- Closes the open end of a spray tube for good.
- The tube is stainless steel 304, 20 mm outside with a 2 mm wall, cut square.
- Inside pressure is 25 bar and comes and goes with every opening of a valve.
- The end must not stick out beyond the tube's outside diameter, and may add up to 10 mm to its length.
- Pesticides inside, weather outside.
- Each sprayer has four such ends: 800 a year.

On the 16 mm bore, 25 bar pushes with 2.5 × 201 = 503 N. That is little, so the joint's tightness and ease of welding decide the shape.

A spigot of 15.6 mm, 3 mm long, drops into the bore with 0.2 mm all round and centres the plug. A 3 mm head, 20 mm across, stops against the tube's end. The weld then runs round an edge where both sides are flush, and nothing has to be held in place by hand.

Even the 3 mm head alone would see only 0.75 × 2.5 × 8² / 3² = 13 MPa. The plug is of 304 like its tube, so the weld is of one metal and resists the chemicals. It is turned and parted off from bar, tumbled, and passivated after welding.

The model, in build123d:

```python
"""Manifold plug."""

import math
from build123d import *

MANIFOLD_D = 20
MANIFOLD_WALL = 2


def outline(corners):
    """A face on XY through corners (x, y) or (x, y, radius)."""
    ends, edges = [], []
    for before, corner, after in zip([corners[-1], *corners], corners, [*corners[1:], corners[0]]):
        p = Vector(corner[:2])
        if len(corner) == 2:
            ends.append((p, p))
            continue
        u, v = (Vector(before[:2]) - p).normalized(), (Vector(after[:2]) - p).normalized()
        half = math.acos(u.dot(v)) / 2
        leg = corner[2] / math.tan(half)
        ends.append((p + u * leg, p + v * leg))
        edges.append(Edge.make_three_point_arc(p + u * leg, p + (u + v).normalized() * corner[2] * (1 / math.sin(half) - 1), p + v * leg))
    edges += [Edge.make_line(a[1], b[0]) for a, b in zip(ends, [*ends[1:], ends[0]]) if (a[1] - b[0]).length > 1e-6]
    face = Face(Wire.combine(edges)[0])
    return face if face.normal_at().Z > 0 else -face


def turned(profile, mode=Mode.ADD):
    """Revolves corners (radius, z) about z."""
    revolve(Plane.XZ * outline(profile), Axis.Z, mode=mode)


PLUG_OUT = [(MANIFOLD_D / 2 - MANIFOLD_WALL - 0.2, -3), (MANIFOLD_D / 2 - MANIFOLD_WALL - 0.2, 0), (MANIFOLD_D / 2, 0), (MANIFOLD_D / 2, 3)]

with BuildPart() as plug:
    turned([(0, -3), *PLUG_OUT, (0, 3)])

result = plug.part
```
